When students miss the funnel, liquid must not run between filler neck and canopy onto the drone's batteries. Design the seal for that gap.

On the filler's axis, with the neck's flange as datum: the flange is level and 117 mm across. A skirt, 107 mm across and 2.3 mm high, stands on it. The canopy comes down from above. It has a 109 mm hole, and its underside is flat out to about 114 mm and slopes down beyond. That flat lies 3.7 mm above the flange when the canopy is pressed home, and 4.2 mm when it has risen against its latches.

The canopy comes off at every battery change, and the seal must stay on the neck. It should push the canopy up with no more than 20 N. Expect crop chemicals and sun; 500 a year.

The gap varies from 3.7 to 4.2 mm and the push is limited, so the seal must be soft and thicker than the gap. A flat ring of closed-cell EPDM foam does this, and closed cells do not soak up the mix. A steel-rule die cuts it from sheet.

At 5 mm thick it is squeezed by 0.8 mm at the wide end of the gap and by 1.3 mm, 26 %, at the narrow end. Foam of 10 kPa at that squeeze, on the ring between the 109 mm hole and its stretched outside of 116 mm, pushes with about 12 N.

The bore is 106 mm, so the ring is stretched over the 107 mm skirt and stays there when the canopy lifts. The outside is cut at 115 mm and grows to about 116 mm on the skirt, which keeps it 0.5 mm inside the flange's edge.

CAD program (CadQuery, mm):

```python
"""Spill seal. Soft closed-cell EPDM foam, 10 kPa at a quarter's squeeze, stretched round the neck's skirt: it keeps what is spilt at the filler from the battery and avionics."""

import cadquery as cq

CROWN_HOLE = 109
SPILL_SEAL_D = 115
SPILL_SEAL_T = 5
NECK_SKIRT = CROWN_HOLE / 2 - 1

# drawn free, neither squeezed nor stretched; its underside, at z = 0, lies on the neck's flange
result = (
    cq.Workplane("XY")
    .circle(SPILL_SEAL_D / 2)
    .circle(NECK_SKIRT - 0.5)
    .extrude(SPILL_SEAL_T)
)
```
